Behind the sloping 1.5 mm aluminium front of a small combat robot, something must receive the two 4-40 × 1/4 in screws that hold one foot of its 1 mm steel fork; there are two feet, so 800 a year. The screws are 10.6 mm apart up the slope, and each lower one can see about 11 N of pull from the floor's push on the fork, and far more in a hit. Space is tight: behind the sheet there is 3.1 mm of depth 3 mm below the lower screw and 3.5 mm at 3 mm above the upper one, an opening's edge runs 3.6 mm to one side, and no spanner or setting tool reaches in.

Loose nuts cannot be held in that nose, and press nuts need an anvil behind the sheet. One strip with both threads solves both problems: it is held by its upper end until the first screw bites, and two screws stop it turning.

Mild steel 3 mm thick gives 4.7 turns of 4-40 thread, ample for 11 N and sound in a hit. The screw has 6.35 − 1 − 1.5 = 3.85 mm left behind the sheet, so it fills the whole thread. A 4 mm strip would foul at the lower end.

The strip is 5.6 mm wide with round ends, 16.2 mm long overall, so it stays 2.8 mm from each screw's axis in every outward direction. It is laser-cut, then drilled and tapped in a jig, which keeps the pitch true to the fork's holes. Blackening slows rust.

CAD program (OpenSCAD, mm):

```openscad
// Nut strip. y runs up the slope, from 2.6 mm below the lower screw's axis; the face at z = 3 lies against the back of the sheet.

$fn = 96;
eps = 0.01;

UNC_4 = [2.84, 0.635, 5.3, 1.5, 1.59];
THROAT_S = 13.2;
FORK_SCREW_S = [2.6, THROAT_S];
STRIP_W = 5.6;
STRIP_T = 3;  // a strip with two threads needs no anvil or spanner in the nose

module strip() {
    difference() {
        hull()
            for (s = FORK_SCREW_S)
                translate([0, s, 0])
                    cylinder(d = STRIP_W, h = STRIP_T);
        for (s = FORK_SCREW_S)
            translate([0, s, -eps])
                cylinder(d = UNC_4[0], h = STRIP_T + 2 * eps);
    }
}

strip();
```
